Between the two driven halves of a pool robot's roller sits a narrow sponge ring, 92 mm outside, 61.5 mm in the bore and 17 mm wide, and it needs a hub. The hub turns on a fixed 10 mm stainless axle, in the 18 mm between the end faces of the two halves, which may run at different speeds or in opposite directions without being dragged by it. When the robot stands on the deck full of water, the ring carries about 20 N. Sand and chlorinated water reach everything, there is no grease, and 20,000 are wanted a year.

The ring must be free of both roller halves, so its hub is a small wheel of its own. Acetal runs on wet stainless steel without grease and is moulded in two plates.

The hub is 17.4 mm long, which leaves 0.3 mm to each neighbour. Its bore starts at 10.3 mm, loose enough for sand to wash out. At 20 N on 10.3 x 17.4 mm the bearing pressure is only 0.11 MPa, so a plain bore is enough.

Outside it measures 62 to 62.4 mm, the difference being draft. The sponge's 61.5 mm bore stretches over that and grips without glue. Between bush and rim there is only a 2 mm web at one end. That keeps the walls near 2 mm and lets the rest of the hub flood.

CAD program (FreeCAD, mm):

```python
"""Centre hub."""

import FreeCAD as App
import Part
from FreeCAD import Vector

THIN = 2.0
AXLE_D = 10
CORE_X = (9, 156)
CORE_D = 62


def section(profile):
    """A half section (radius, height) to be revolved about z."""
    points = [Vector(r, 0, z) for r, z in profile]
    return Part.Face(Part.makePolygon(points + points[:1]))


half, r, bush = CORE_X[0] - 0.3, CORE_D / 2, AXLE_D / 2 + 0.15
hub = section([
    (bush, -half),
    (r + 0.2, -half),
    (r, half),
    (r - 1.8, half),
    (r - 2, THIN - half),
    (bush + 2.4, THIN - half),
    (bush + 2.2, half),
    (bush + 0.2, half),
]).revolve(Vector(0, 0, 0), Vector(0, 0, 1), 360)

result = hub
Part.show(result)
```
